A display stand for an artificial hand needs a foot that keeps it upright on a table: the rest of the product weighs 0.91 kg, visitors brush it sideways with 5 N at 300 mm above the table, and the foot may be at most 240 mm across and 1.5 kg. From the centre of its top face, a hollow plastic column about 102 mm across stands on it, held by M4 threads 8 mm long on a 90 mm circle at 90 degrees, in bosses 9.6 mm across; the column's outermost 1.4 mm carry a moulding mark that must hang free, and a battery holder needs two M3 threads 27 mm either side of the centre, in line with two of the M4 threads. Six rubber feet, 20 mm across and 2 mm thick, go underneath; 400 are needed a year, for dry indoor use.

Weight and width keep the stand up, so this is a solid disc, turned from aluminium 6061-T6 and powder coated. At 212 mm across it weighs about 419 cm³ x 2.7 = 1.13 kg. The feet sit on a 95 mm radius, which puts the nearest tipping line 91 mm out: 2.04 kg x 9.81 x 91 / 300 = 6 N. An ABS disc of this thickness would stay just under 5 N even at 240 mm.

The top falls in a shallow dome from 15.2 mm at the column to a 4.5 mm rim. A seat 97.2 mm across stands 0.8 mm proud, so the column's marked edge overhangs it. Inside that, an 80 mm pilot, 2 mm high, centres the column between its four bosses with 0.2 mm to spare.

The M4 heads sink into counterbores 7 mm deep from below, which leaves 9 mm of metal under them. The M3 threads are 7 mm deep and blind.

CAD program (CadQuery, mm):

```python
"""Base. The origin is the centre of its underside, with z up; the column stands at z = 16."""

import math

import cadquery as cq

BASE_R, BASE_H, BASE_RIM = 106, 16, 4.5
BASE_SEAT_R, BASE_STEP = 48.6, 0.8  # the column's rim overhangs its seat, so that the mark of its gate stays free
BASE_PILOT_R, BASE_PILOT_H = 40, 2  # centres the column between its four bosses
DRUM_R = 50
COLUMN_SCREW_R = 45
BASE_GRIP = 9
HOLDER_SCREWS = [(-27, 0), (27, 0)]
HOLDER_TAP = (7, 9)


def base_section():
    top, crown = BASE_H + BASE_PILOT_H, BASE_H - BASE_STEP

    # the crown's arc leaves the drum with a slope of -0.08
    start, end = (DRUM_R + 2, crown), (BASE_R, BASE_RIM)
    dx, dy = end[0] - start[0], end[1] - start[1]
    chord, slope = math.atan2(dy, dx), math.atan2(-0.08, 1)
    reach = math.hypot(dx, dy) / 2 / math.cos((slope - chord) / 2)
    angle = (slope + chord) / 2
    middle = (start[0] + reach * math.cos(angle), start[1] + reach * math.sin(angle))

    outline = (
        cq.Workplane("XY")
        .polyline([start, (BASE_SEAT_R + BASE_STEP, crown), (BASE_SEAT_R, BASE_H), (BASE_PILOT_R, BASE_H), (BASE_PILOT_R, top - 0.6),
                   (BASE_PILOT_R - 0.6, top), (0, top), (0, 0), (BASE_R - 0.5, 0), (BASE_R, 0.5), end])
        .threePointArc(middle, start)
        .close()
    )
    return (
        cq.Sketch()
        .face(outline.val())
        .vertices(cq.selectors.NearestToPointSelector((BASE_R, BASE_RIM, 0)))
        .fillet(1)
    )


base = (
    cq.Workplane("XZ")
    .placeSketch(base_section())
    .revolve(360, (0, 0, 0), (0, 1, 0))
)
base = (
    base.faces("<Z")
    .workplane(origin=(0, 0, 0))
    .polarArray(COLUMN_SCREW_R, 0, 360, 4)
    .cboreHole(4.5, 8, BASE_H - BASE_GRIP)
)
for diameter, depth in zip((3, 2.5), HOLDER_TAP):  # M3 for the battery holder
    base = (
        base.faces(">Z")
        .workplane(origin=(0, 0, 0))
        .pushPoints(HOLDER_SCREWS)
        .hole(diameter, depth)
    )

result = base
```
